The driven front axle of a toy truck turns both wheels. Distances are from the truck's middle along the axle, in mm.

- It runs in 4.2 bores in a plastic chassis whose sides are at ±24.5.
- A bevel gear is pressed on from one end, with a 3.92 bore, and must stop with its face at 4.4 and its back at 11. Its toothed body ends at 8, and a chassis wall about 0.1 behind that takes its thrust.
- The mating gear's nose comes within 2.1 of the axis, over ±2.8.
- Wheel sleeves are pressed on both ends, with bores of 2.92, 8 long. Their inner faces must stop at ±24.7, and their bores end at ±32.7.
- Torque up to 0.09 N m, all of it through one end if the other wheel is free. Up to 4 N on a wheel at 38.
- Yearly: 100,000.

Every pressed part needs a positive stop, because no one will measure positions at this volume. The middle is 4 mm in diameter and the ends 3 mm, so each sleeve stops on a shoulder. The shoulders stand 49.4 mm apart over a 49 mm chassis, which leaves 0.2 mm on each side. Towards the gear's side the thrust wall stops the axle after about 0.1 mm, so the end play is about 0.3 mm.

The bevel gear slides freely over a thin end and presses on until it meets a collar, 6 mm across and 1 mm thick. The collar sits between 3.4 and 4.4 mm from the middle, just clear of the other gear's nose.

Cold-headed low-carbon steel gives these steps without cutting, and knurls under the three pressed parts carry the torque. The 3 mm end sees 16 × 90 / (π × 3³), about 17 MPa in twist, and about 20 MPa in bending from the wheel. The total length of 65 mm stops 0.2 mm short of each bore's end.

The model, in FreeCAD:

```python
"""Axle, along z from the truck's middle; the bevel gear sits on the -z side."""

import FreeCAD as App
import Part
from FreeCAD import Vector

THIN = 1.6
TYRE_W = 21
TRACK = 76
DISH_DEPTH = 4
SLEEVE_L = 18.2
AXLE_D = 4
AXLE_END_D = 3
AXLE_L = 65
AXLE_COLLAR = (6, 1)
SEAT = TYRE_W / 2 - DISH_DEPTH
SLEEVE_X = TRACK / 2 + SEAT - THIN
BEVEL_Z = (-4.4, -6.9, -8)


def axle_profile():
    """The sleeves are pressed against its two shoulders, and the bevel gear against its collar."""
    end, r, shoulder, toe = AXLE_END_D / 2, AXLE_D / 2, SLEEVE_X - SLEEVE_L, BEVEL_Z[0]
    upper = [(r, shoulder), (end, shoulder), (end, AXLE_L / 2 - 0.3), (end - 0.3, AXLE_L / 2), (0, AXLE_L / 2)]
    collar = [(r, toe), (AXLE_COLLAR[0] / 2, toe), (AXLE_COLLAR[0] / 2, toe + AXLE_COLLAR[1]), (r, toe + AXLE_COLLAR[1])]
    return [(u, -v) for u, v in reversed(upper)] + collar + upper


# Knurled at both ends and under the bevel gear; drawn plain
points = [Vector(u, 0, v) for u, v in axle_profile()]
profile = Part.Face(Part.makePolygon(points + points[:1]))
axle = profile.revolve(Vector(0, 0, 0), Vector(0, 0, 1), 360)

result = axle
Part.show(result)
```
